Two tanks, about 50 kg each when full, need a floor on the right of an excavator's upper frame. From the slew axis, x runs rearward and y to the right, in mm.

- Posts with M16 threads: (−330, 480), (495, 250), (495, 660).
- Tank feet, M8: x = −25 and 445, at y = 340 and 600.
- Cover feet, M8: x = −235, at y = 300 and 640.
- Hoses drop at (−100, 340) and (−100, 600), two at each place, up to 12 mm thick and still bending as they pass the floor.
- An 80 mm suction union hangs through at (330, 320).

Limits: firewall at x = 540, a cab on rubber mounts at y = 200, deck edges at x = −490 and y = 740, with a 250 mm corner between them. Everything bolts down from above. Rough ground can treble the weight. Oil and water get on it. 400 a year.

One flat plate of 6 mm S355 spans the three posts. Three supports can't rock, so the posts need no shimming.

I fill the space: x from −490 to 537 and y from 212 to 740, with the deck's 250 mm corner. This leaves 3 mm to the firewall and 12 mm for the cab to move.

The front post carries about 345 N from the full tanks at rest. The weakest section is across the two hose holes, 230 mm behind that post, where 348 mm of width remains. Its stress is 345 × 230 / 2,088 = 38 MPa, or about 115 MPa on rough ground. No ribs are needed.

Tank and cover feet screw into M8 threads in the plate, so nobody has to hold a nut underneath. The post holes are 17.5 mm. Hoses get 90 mm holes, and the suction union a 100 mm hole, 10 mm clear all round. All of it is cut in one setting, then tapped and painted.

The part in OpenSCAD (millimetres):

```openscad
// Tank tray.

$fn = 96;

FLOOR_T = 6;
DECK_FRONT = -490;
DECK_Y = 740;
CORNER_R = 250;
WALL_X = 540;
COVER_Y = 212;
TRAY_MOUNTS = [[-330, 480], [495, 250], [495, 660]];
TANK_AT = [[210, 340], [210, 600]];
TANK_FEET = [[-235, 0], [235, 0]];
SUCTION_AT = [120, -20];
COVER_FOOT = -235;
COVER_BOLT_Y = [300, 640];

EDGE_R = 5;
TRAY_END = WALL_X - 3;

function moved(points, by) = [for (p = points) p + by];

feet = concat(
    [for (tank = TANK_AT) each moved(TANK_FEET, tank)],
    [for (y = COVER_BOLT_Y) [COVER_FOOT, y]]
);

module outline() {
    hull() {
        translate([DECK_FRONT + EDGE_R, COVER_Y + EDGE_R]) circle(r = EDGE_R);
        translate([TRAY_END - EDGE_R, COVER_Y + EDGE_R]) circle(r = EDGE_R);
        translate([TRAY_END - EDGE_R, DECK_Y - EDGE_R]) circle(r = EDGE_R);
        translate([DECK_FRONT + CORNER_R, DECK_Y - CORNER_R]) circle(r = CORNER_R, $fn = 360);
    }
}

module holes(points, d) {
    for (p = points) translate(p) circle(d = d);
}

linear_extrude(height = FLOOR_T, center = true)
    difference() {
        outline();
        holes(TRAY_MOUNTS, 17.5);
        holes(feet, 8);
        holes([for (tank = TANK_AT) [-100, tank[1]]], 90);
        holes(moved([SUCTION_AT], TANK_AT[0]), 100);
    }
```
